A trolley carries a plastic tote of up to 22.5 kg on four parallel bars, and a robot lifts the whole trolley by the outer two. Design the bar; all four should be alike, 480 a year.

The bars run between two round rails, 19 mm in diameter, whose axes are 700 mm apart. They are joined to the rails at the same level. The tote's floor lies 10 mm above the rails' axes, on something soft. The robot's pads, 40 mm long, come up to 8 mm below the axes, centred 175 mm either side of the bar's middle. The inner pair also carries a docking plate and two stops, joined to its sides.

In the worst case a 200 N load hangs from one end of one bar while the pads hold it. The finish should match a black tube frame.

The height is set from both sides: pads 8 mm below the axis, and 2 mm of rubber under the tote. A 16 mm round tube fills it exactly and matches the rest of the frame.

In S235 with a 1.5 mm wall, its section modulus is 227 mm³. Lifted at the pads with 200 N hanging at the rail, the bar sees 200 N x 175 mm = 35 N m, or 154 MPa against a yield of 235. Solid bar would add weight that the robot has to lift each time.

The tube is sawn to 688 mm and notched at both ends to 19.05 mm, so it fits round the rail. The weld then closes a thin gap, which opens to 0.9 mm only at the outer edge of the tube's top and bottom, where the sawn end stays flat, and the notches hold the rails 700 mm apart during welding. There are no other holes, so the bar can be turned any way as long as its notches line up. Powder coating follows once the grid is welded.

CAD program (FreeCAD, mm):

```python
"""Bearer, drawn along z about its middle; in the trolley it lies level, with y up. Its ends are notched to the end rails that it is welded to."""

import FreeCAD as App
import Part
from FreeCAD import Vector

SIDES = (-1, 1)
TROLLEY_X = 350
BEARER_D = 16
TUBE_WALL = 1.5
COPE_D = 19.05


def make_tube(d, length):
    base = Vector(0, 0, -length / 2)
    outer = Part.makeCylinder(d / 2, length, base)
    bore = Part.makeCylinder(d / 2 - TUBE_WALL, length, base)
    return outer.cut(bore)


bearer = make_tube(BEARER_D, 2 * TROLLEY_X - 12)
for side in SIDES:
    # The axis flips with the side, which keeps the cylinder's seam off the notch
    cope = Part.makeCylinder(
        COPE_D / 2,
        2 * BEARER_D,
        Vector(-side * BEARER_D, 0, side * TROLLEY_X),
        Vector(side, 0, 0),
    )
    bearer = bearer.cut(cope)

result = bearer.removeSplitter()
Part.show(result)
```
